Three suction stages in line, driven by one air jet: that is this tube's job in a vacuum ejector. It should draw about 300 L/min with 120 L/min of supply. Distances run from the housing's exhaust face, x = 0, inward.

- Housing bores: 19 mm to x = 68, 18 to 112, 16 to 133. A 1.5 mm cord O-ring must separate the stages in each.
- Nozzle: bears at x = 132. Pilot 8.05 across and 5 long, then a cone to a 2.8 mm tip at x = 121.
- Two rubber flaps, on the exhaust side of x = 112 and x = 68, close holes at the bottom of the bore. Each has a forked foot, 3 mm long with an 8.4 mm gap.
- Exhaust block at x = 0: a duct 16 wide, 32 high and 18 deep. It takes the supply's thrust, 92 N.
- A hole in the housing's exhaust face, 4.2 across and 8 deep, 13.5 above the axis, is there for clocking.

It must pull out by hand. 0 to 40 °C, 400 a year.

The jet has to stay centred through all three stages, so I make them in one piece, moulded in PA6-GF30. The halves form the outside and the suction gaps, and a core pin from each end forms the bores.

The bores grow as air joins: 3 mm opening to 4, then 6, then 9.5, and a flare to 13 at the exit. Gaps 6 mm long in both sides let air in at each stage. The drawn flow needs a bench test.

Three flanges carry the O-rings. The mould parts across their grooves, so these are moulded with 0.3 mm of stock and turned to size. The nozzle's socket is reamed to 8 mm in line with the first throat, which grips the pilot by 0.05.

Flats 9 mm apart hold each flap's foot, and a rib above them lets it on from below only. A peg clocks the tube. A 2.5 mm collar passes the thrust to the block, and a bead on the 12 mm tail gives fingers a grip. The flanges are thick for a moulding, so first articles should be cut open to look for voids.

The part in build123d (millimetres):

```python
"""Diffuser tube."""

import math
from build123d import *

LEAD_IN = 0.3
GLAND_W = 2.0
SLIDE_GLAND_DEEP = 1.25  # squeezes the 1.5 mm cord by 17%
FIRST_D, SECOND_D, THIRD_D = BORES_D = 16, 18, 19  # stepped, so that no O-ring rubs over a suction hole on its way in
LANDS_X = (112, 68, 6)  # where the tube's three flanges divide a bore; the last one's groove lies clear of the peg, for the lathe
DUCT_W = 16
TUBE_L, TAIL_L, TAIL_D, TAIL_AF = 132, 12, 17, DUCT_W - 0.4
BEAD_D, BEAD_W = 22, 2.5  # fingers pull the cartridge out by a bead on its tail
PEG_Z = 13.5
PEG_D = 4
PEG_L = 7
PEG_ARM = 3
LAND_W, LAND_RING_X, LAND_PLAY = 5.5, 3.5, 0.2
THRUST_W = 2.5  # the collar that bears on the silencer block
SOCKET_D, SOCKET_L, SOCKET_REAMED, SOCKET_OUTSIDE, TUBE_STOCK = 8, 11, 6, 12, 0.15
INTAKE_D, MIXER_END, FIRST_EXIT_D = 5.5, 107, 4  # the first stage has a conical mouth, a parallel throat and a diffuser
STAGES = [(119, 3, 7), (97, 6, 9.5), (53, 9.5, 12)]  # where each bore begins, its diameter, the tube's
WINDOW_L, WINDOWS = 6, [(124.5, 6), (93.5, 5), (49.5, 7)]  # suction gaps: middle and height
FLARE_X, EXIT_D, FLARE_OUTSIDE, TUBE_WALL, PIN_DRAFT, SIDE_DRAFT = 32, 13, 15, 2, 0.5, 2
SADDLE_D, SADDLE_AF, COLLAR_D, COLLAR_W = 11, 9, 14, 1.5  # the groove for a flap's foot
RIB_W, RIB_H = 4.5, 7.5  # closes the groove's top, so that a flap fits from below only
FOOT_L = 3
UP = (Align.CENTER, Align.CENTER, Align.MIN)


def slope(degrees):
    return math.tan(math.radians(degrees))


def polygon(plane, points):
    with BuildSketch(plane) as sketch:
        with BuildLine():
            Polyline(*points, close=True)
        make_face()
    return sketch.sketch


def circles(plane, centres, diameter):
    with BuildSketch(plane) as sketch:
        with Locations(*centres):
            Circle(diameter / 2)
    return sketch.sketch


def gland(x, bore, stock=0):
    """The section of an O-ring's groove, for a seal in that bore."""
    r, root, half = bore / 2, bore / 2 - SLIDE_GLAND_DEEP + stock, GLAND_W / 2 - stock
    return polygon(Plane.XY, [(x - half, root), (x + half, root), (x + half, r), (x - half, r)])


def tube_socket(stock):
    """Half the section of the nozzle's socket and the first stage's conical mouth, from the tube's end to the axis."""
    floor, seat_end, r = TUBE_L - SOCKET_L, TUBE_L - SOCKET_REAMED, SOCKET_D / 2
    throat_x, throat_d, _ = STAGES[0]
    moulded = [(x, r - TUBE_STOCK - (TUBE_L - x) * slope(PIN_DRAFT)) for x in (TUBE_L - LEAD_IN - TUBE_STOCK, seat_end, floor)]
    wall = moulded if stock else [(TUBE_L - LEAD_IN, r), (seat_end, r), *moulded[1:]]
    return [(TUBE_L, r + LEAD_IN), *wall, (floor, INTAKE_D / 2), (throat_x, throat_d / 2 - stock), (throat_x, 0)]


def tube_bore(stock):
    """Half the section of the three mixing bores and the flare, from the axis to the exit."""
    throat_x, throat_d, _ = STAGES[0]
    points = [(throat_x, 0), (throat_x, throat_d / 2 - stock), (MIXER_END, throat_d / 2), (STAGES[1][0], FIRST_EXIT_D / 2)]
    for (start, bore, _), end in zip(STAGES[1:], (STAGES[2][0], FLARE_X)):
        points += [(start, bore / 2), (end, bore / 2 + (start - end) * slope(PIN_DRAFT))]
    return points + [(-TAIL_L, EXIT_D / 2)]


def disc(start, width, diameter, flat_start=False):
    """Half the section of a flange that is that wide at its root, with draft on its sides."""
    lean = (diameter - SADDLE_D) / 2 * slope(SIDE_DRAFT)
    end = start + width
    return polygon(Plane.XY, [(start, 0), (end, 0), (end, SADDLE_D / 2), (end - lean, diameter / 2),
                              (start + (0 if flat_start else lean), diameter / 2), (start, SADDLE_D / 2)])


stock = 0
gland_stock = 0

outside, last = [(TUBE_L, 0), (TUBE_L, SOCKET_OUTSIDE / 2)], SOCKET_OUTSIDE
for start, _, diameter in STAGES:
    step = start + (TUBE_WALL if diameter > last else -TUBE_WALL)
    outside, last = outside + [(step, last / 2), (step, diameter / 2)], diameter
outside += [(FLARE_X, last / 2), (0, FLARE_OUTSIDE / 2), (0, 0)]
with BuildPart() as tube:
    revolve(polygon(Plane.XY, outside), Axis.X)
    for x, bore in zip(LANDS_X, BORES_D):
        revolve(disc(x, LAND_W, bore - LAND_PLAY), Axis.X)
        revolve(gland(x + LAND_RING_X, bore, gland_stock), Axis.X, mode=Mode.SUBTRACT)
    revolve(disc(0, THRUST_W, THIRD_D - LAND_PLAY, flat_start=True), Axis.X)
    for x in LANDS_X[:2]:
        revolve(disc(x - FOOT_L - COLLAR_W, COLLAR_W, COLLAR_D), Axis.X)
    revolve(disc(-TAIL_L, BEAD_W, BEAD_D, flat_start=True), Axis.X)
    for x, length, diameter, flats in [(x, FOOT_L, SADDLE_D, SADDLE_AF) for x in LANDS_X[:2]] + [(0, TAIL_L, TAIL_D, TAIL_AF)]:
        with BuildSketch(Plane.YZ.offset(x)):
            Circle(diameter / 2)
            Rectangle(flats, diameter, mode=Mode.INTERSECT)
        extrude(amount=-length)
        with Locations(*[(x - length / 2, way * (flats + diameter) / 2) for way in (-1, 1)]):
            Box(length, diameter, diameter, mode=Mode.SUBTRACT)
    # Keys: a rib over each saddle, and the peg on its arm
    with Locations(*[(x - FOOT_L / 2, 0) for x in LANDS_X[:2]]):
        Box(FOOT_L + COLLAR_W, RIB_W, RIB_H, align=UP)
    with BuildSketch(Plane.YZ):
        SlotCenterPoint((0, PEG_Z / 2), (0, PEG_Z), PEG_D)
    extrude(amount=-PEG_ARM)
    extrude(circles(Plane.YZ, [(0, PEG_Z)], PEG_D), PEG_L)
    chamfer(tube.faces().sort_by_distance((PEG_L, 0, PEG_Z))[0].edges(), 2 * LEAD_IN)
    revolve(polygon(Plane.XY, [*tube_socket(stock), (TUBE_L, 0)]), Axis.X, mode=Mode.SUBTRACT)
    revolve(polygon(Plane.XY, [*tube_bore(stock), (-TAIL_L, 0)]), Axis.X, mode=Mode.SUBTRACT)
    for side in (Plane.XZ, Plane.XZ.reverse()):
        with BuildSketch(side):
            for x, height in WINDOWS:
                with Locations((x, 0)):
                    Rectangle(WINDOW_L, height)
        extrude(amount=FIRST_D / 2, taper=-SIDE_DRAFT, mode=Mode.SUBTRACT)

result = tube.part
```
